Four batteries in a robot's hull must be kept down by one removable bar that presses on foam pads on their tops and squeezes them from 10 to 7 mm. From the middle of the pack, the batteries' centres are at x ±39 and y ±97.5 mm, each 77 mm along x and 181 along y; two posts with M6 threads in their tops stand at x -60 and x 11 on the centre line, and live fuse links cover x -20.5 to 20.5 at y 15.5 to 27.5 on both sides. In a tumble the batteries push up with 750 N in all. The bar must pass a hatch opening of 155 x 378 mm, and 20 are needed a year.

The bar has to press on all four batteries and stay away from live metal. I give it a spine 16 mm wide between the fuse links, which clears them by 7.5 mm, and an arm of 20 x 240 mm across each row, which clears them by 8.5 mm.

It is laser cut from 8 mm 6061-T6 plate in one piece, so nothing has to be joined, and two 6.6 mm holes are drilled for the posts' screws.

The thickness comes from the spine. One row's 375 N acts 28 mm beyond the post at x 11. At that hole 9.4 mm of width remain, which gives 105 MPa, under half the yield strength. Each battery's 187.5 N acts at its centre, 89.5 mm out from the spine's edge, so the arms see 79 MPa there and bend by about a millimetre. That is less than the foam's 3 mm of squeeze, so the foam stays pressed out to their ends.

The part in FreeCAD (millimetres):

```python
"""Battery bar. A spine with an arm across each row of batteries."""

import FreeCAD as App
import Part
from FreeCAD import Vector

CLEARANCE = {3: 3.4, 4: 4.5, 5: 5.5, 6: 6.6, 8: 9, 10: 11}
BATTERY_STEP = (39, 97.5)
BAR_T = 8
BAR_ARM = (20, 240)
BAR_POSTS = [(-60, 0), (11, 0)]


def slab(size, r, at, z0, z1):
    corner = Vector(at[0] - size[0] / 2, at[1] - size[1] / 2, z0)
    box = Part.makeBox(size[0], size[1], z1 - z0, corner)
    upright = [e for e in box.Edges if e.BoundBox.ZLength > (z1 - z0) / 2]
    return box.makeFillet(r, upright)


def drill(shape, points, d, depth):
    holes = [Part.makeCylinder(d / 2, depth, Vector(x, y, 0)) for x, y in points]
    return shape.cut(holes)


piece = slab((108, 16), 3, (-14, 0), 0, BAR_T)
for s in (-1, 1):
    piece = piece.fuse(slab(BAR_ARM, 3, (s * BATTERY_STEP[0], 0), 0, BAR_T))
piece = piece.removeSplitter()
piece = drill(piece, BAR_POSTS, CLEARANCE[6], BAR_T)

result = piece
Part.show(result)
```
